This shaft turns the chain wheel of a small hoist and drives its limit switch. Positions are measured along the axis from the wheel's mid-plane.

- Wheel: 22 mm bore, 28 mm wide, with a 6 mm key.
- Two 6004 bearings, 20 mm bore and 12 mm wide, with their inner sides at ±16 mm. A 2 mm shim ring, 22 x 26 mm, lies between the wheel and the bearing on the minus side.
- Gearbox on the plus side: hollow shaft with an 18 mm bore and a 6 mm keyway, from 47 to 125 mm.
- Switch on the minus side: 10 mm bore with a flat 4 mm from the axis, from -35 to -52 mm.
- Torque is 22 Nm in work and 36 Nm when the drive's clutch slips. The chain then pulls with 1,260 N at the wheel. The brake sits on the gearbox's worm, where the clutch cannot relieve it, and holds 45 Nm, or 1,570 N on the chain, without the worm's friction. That friction helps it: with the gearbox 80% efficient when driving, and so about 75% when driven back, the brake slips only at 60 Nm, or 2,090 N.
- The drive starts and reverses all day. 40 a year.

Every neighbour slides on from an end, so the diameters step down both ways from one collar. The collar is 26 mm across and 2 mm wide, between the wheel and the plus-side bearing. The shim ring closes the other side, so the bearings' inner rings hold the wheel endways.

The shaft is turned from 42CrMo4, and its five seats are ground, because bearings, wheel and hollow shafts all need close fits. It is 166 mm long. Each seat meets its shoulder in a radius of 0.4 mm, because a grinding wheel cannot make a sharp inner corner, and cracks would start there. The bearings and the wheel's bore have 0.6 mm corners, which clear it; the two hollow shafts begin at least 6 mm from their shoulders.

The gearbox seat is the weakest in torsion. Counting only the 14.5 mm circle left beneath its keyseat, the 60 Nm at which the brake slips gives 100 MPa. Bending is small: 2,090 N midway between bearings 44 mm apart makes 23 Nm.

The keyseats are 22 and 40 mm long with round ends, so the keys cannot creep. A 16 mm flat on the 10 mm stub turns the switch without a key.

The model, in CadQuery:

```python
"""Wheel shaft."""

import cadquery as cq

UP = (0, 0, 1)
EAST = (1, 0, 0)
WHEEL_W = 28
WHEEL_BORE = 22
KEY = 6
KEY_SEAT = 3.5
CHEEK_T = 18
GUIDE_T = 32
WHEEL_BEARING = (20, 42, 12, 27)  # 6004: bore, outside, width, inner ring
HUB_BORE = 18
SHAFT_END = 116
REDUCER_Y = GUIDE_T / 2 + CHEEK_T
WORM_Y = 86
LIMIT_STUB = 10
LIMIT_STUB_END = -50
LIMIT_FLAT = 4
LIMIT_FLAT_L = 16
SHAFT_KEYS = [(0, 22, WHEEL_BORE), (WORM_Y, 40, HUB_BORE)]  # middle, length, seat
WHEEL_SHAFT_STEP = -GUIDE_T / 2 - WHEEL_BEARING[2] - 1
SEAT_ROUND = 0.4  # in each ground seat's inner corner; the bearings and the wheel's bore have 0.6 corners
WHEEL_SHAFT_OUTSIDE = [(LIMIT_STUB - 0.03, LIMIT_STUB_END, 0.5), (LIMIT_STUB - 0.03, WHEEL_SHAFT_STEP, -SEAT_ROUND),
                       (20.01, WHEEL_SHAFT_STEP, 1), (20.01, -GUIDE_T / 2, -SEAT_ROUND), (WHEEL_BORE - 0.03, -GUIDE_T / 2, 0.3), (WHEEL_BORE - 0.03, WHEEL_W / 2, -SEAT_ROUND), (26, WHEEL_W / 2), (26, GUIDE_T / 2),
                       (20.01, GUIDE_T / 2, -SEAT_ROUND), (20.01, REDUCER_Y - 4, 0.5), (HUB_BORE - 0.03, REDUCER_Y - 4, -SEAT_ROUND), (HUB_BORE - 0.03, SHAFT_END, 1)]


def half_section(outside):
    """The section of a solid turned piece from rows of diameter, height and edge: a chamfer, or a radius if negative."""
    rows = [*outside, (0, outside[-1][1]), (0, outside[0][1]), outside[0]]
    section = cq.Sketch().polygon([(row[0] / 2, row[1]) for row in rows])
    for d, z, edge in (row for row in outside if len(row) == 3):
        corner = section.reset().vertices(cq.selectors.NearestToPointSelector((d / 2, z, 0)))
        section = corner.chamfer(edge) if edge > 0 else corner.fillet(-edge)
    return section.reset()


shaft = cq.Workplane("XZ").placeSketch(half_section(WHEEL_SHAFT_OUTSIDE)).revolve(360, (0, 0, 0), (0, 1, 0))
for z, length, d in SHAFT_KEYS:
    seat = cq.Plane(origin=(d / 2 - KEY_SEAT, 0, z), xDir=UP, normal=EAST)
    shaft = shaft.cut(cq.Workplane(seat).slot2D(length, KEY).extrude(KEY))
shaft = shaft.cut(  # this flat turns the limit switch
    cq.Workplane("XY", origin=(LIMIT_FLAT, 0, LIMIT_STUB_END))
    .box(LIMIT_STUB, LIMIT_STUB, LIMIT_FLAT_L, centered=(False, True, False))
)

result = shaft
```
